You're closing the underside of a turning camera turret and fixing it to its spindle. Datum: pan axis, z up from the turret's foot.

The spindle's flange is 42 across, with its top at z 8, an O-ring there in a groove 22 to 27.2 across, an 18 bore, and M3 threads on a 17.5 radius at 45, 135, 225 and 300°, for sealing cap screws with an O-ring under the head. Below you, fixed: the deck at z -1, and a bearing flange 69 across with screw heads up to z 3.7.

The turret shell has a recess of 66.4 radius and six M3 threads on a 57.5 radius at 40, 90, 140, 220, 270 and 320°. A gasket lies on your rim, 62.6 to 66 in radius and 13.5 wide round the screws.

Carry a circuit board at z 11 by M2 screws at x 40.5, y ±21.5, and anchor the wires that come up the bore.

Load: 125 N sideways at z 87. Splashed from below. 100 a year.

The floor has to step over the bearing flange, hold a board and anchor wires, all in one sealed piece. Nylon powder printing gives that without a tool at 100 a year. It is built with the pan axis upright, so that rim and pilot stay round, and sealed with paint.

The rim is flat, 2.5 mm thick and 66 mm in radius. Its six screws are countersunk from below, because the deck is only 1 mm away. Further in, the floor rises to a dome 72 mm wide inside with its ceiling at z 5, clear of the fixed flange and its screws.

The hub drops over the spindle's flange with a 42.3 mm pilot and seats at z 8, with 3 mm under the screw heads. These four screws stand outside the spindle's O-ring, where water can reach them, so plain ones would leak: each needs the O-ring under its head. The load tips it with 125 × 79 = 9.9 N m. In the worst direction the outermost screws stand 31.6 mm from the flange's far edge; even one of them alone would see only 312 N.

Two posts lift the board to z 11. A pillar beside the bore has a bridge for a cable tie, so turning never pulls on the plugs.

CAD program (build123d, mm):

```python
"""Turret floor. Closes the turret, sits on the spindle and carries the turret board."""

import math
from build123d import *

TURRET_Z = 147
DECK = 146
HOUSING_FLANGE_D = 69
SPINDLE_BORE = 18
SPINDLE_FLANGE_D = 42
SPINDLE_TOP = 9
SPINDLE_SCREW_R = 17.5
SPINDLE_SCREW_ANGLES = (45, 135, 225, 300)  # uneven, so that the turret fits one way only
FLOOR_T = 2.5
FLOOR_R = 66
FLOOR_SCREW_R = 57.5
HUB_TOP = 11
FLOOR_PAD = 13.5
FLOOR_SCREW_ANGLES = (40, 90, 140, 220, 270, 320)
TURRET_BOARD_AT = (40.5, 0, 11)
TURRET_BOARD_HOLES = [(0, -21.5), (0, 21.5)]
TRUNK_TIE = (17, 0, 21)
CLEAR = {2: 2.3, 2.5: 2.9, 3: 3.4, 4: 4.5}
INSERT_L = {2: 4, 3: 6}
DOWN = (Align.CENTER, Align.CENTER, Align.MAX)
FLIP = Rot(180, 0, 0)


def circle_of(radius, angles):
    return [(radius * math.cos(math.radians(a)), radius * math.sin(math.radians(a))) for a in angles]


TURRET_BOARD_SEATS = [Pos(TURRET_BOARD_AT) * Pos(x, y) for x, y in TURRET_BOARD_HOLES]
SPINDLE_HOLES = circle_of(SPINDLE_SCREW_R, SPINDLE_SCREW_ANGLES)
FLOOR_HOLES = circle_of(FLOOR_SCREW_R, FLOOR_SCREW_ANGLES)
FLOOR_SEATS = [Pos(x, y, FLOOR_T) * FLIP for x, y in FLOOR_HOLES]


def bosses(places, d, depth):
    """Round bosses that reach down from each place."""
    with Locations(*places):
        Cylinder(d / 2, depth, align=DOWN)


def bores(places, d, depth, lead=0):
    """Flat-bottomed holes down from each place, with a lead-in."""
    with Locations(*places):
        Cylinder(d / 2, depth, align=DOWN, mode=Mode.SUBTRACT)
        if lead:
            Cone(d / 2, d / 2 + lead, lead, align=DOWN, mode=Mode.SUBTRACT)


def insert_holes(places, thread, bonded=False):
    """Blind holes for brass inserts: heat-set in nylon, bonded in resin."""
    bores(places, thread + (1.1 if bonded else 1), INSERT_L[thread] + 1)


def turned(*outline, mode=Mode.ADD):
    """Revolves an outline of (diameter, z) about z."""
    with BuildSketch(Plane.XZ) as half:
        Polygon(*[(d / 2, z) for d, z in outline], align=None)
    revolve(half.sketch, Axis.Z, mode=mode)


def block(x, y, z, mode=Mode.ADD):
    """A box between the limits given for each axis."""
    with Locations((min(x), min(y), min(z))):
        Box(abs(x[1] - x[0]), abs(y[1] - y[0]), abs(z[1] - z[0]), align=Align.MIN, mode=mode)


def tie_bridges(places):
    """Bridges for cable ties; the wires run along y over each place."""
    with Locations(*places):
        Box(5, 8, 5, align=DOWN)
        with Locations((0, 0, -1.8)):
            Box(5, 4, 1.8, align=DOWN, mode=Mode.SUBTRACT)


dome, pilot, seat = HOUSING_FLANGE_D + 3, SPINDLE_FLANGE_D + 0.3, DECK + SPINDLE_TOP - TURRET_Z
rim = 2 * FLOOR_R
with BuildPart() as floor:
    turned((dome, 0), (rim, 0), (rim, FLOOR_T), (2 * FLOOR_SCREW_R - FLOOR_PAD - 1, FLOOR_T),
           (dome + 5, 7.5), (pilot + 6, 7.5), (pilot + 6, HUB_TOP), (SPINDLE_BORE + 3, HUB_TOP), (SPINDLE_BORE, HUB_TOP - 1.5), (SPINDLE_BORE, seat),
           (pilot, seat), (pilot, 5.5), (pilot + 1, 5), (dome, 5))
    for at in TURRET_BOARD_SEATS:
        bosses([at], 7, at.position.Z - 1)
    block((TRUNK_TIE[0] - 4, TRUNK_TIE[0] + 4), (-2.5, 2.5), (HUB_TOP - 1, TRUNK_TIE[2]))
    tie_bridges([Pos(TRUNK_TIE) * Rot(0, 0, 90)])
    insert_holes(TURRET_BOARD_SEATS, 2)
    bores([(x, y, HUB_TOP) for x, y in SPINDLE_HOLES], CLEAR[3], HUB_TOP - seat)
    bores([at * Pos(0, 0, FLOOR_T) for at in FLOOR_SEATS], CLEAR[3], FLOOR_T, 1.66)  # countersunk for ISO 10642

result = floor.part
```
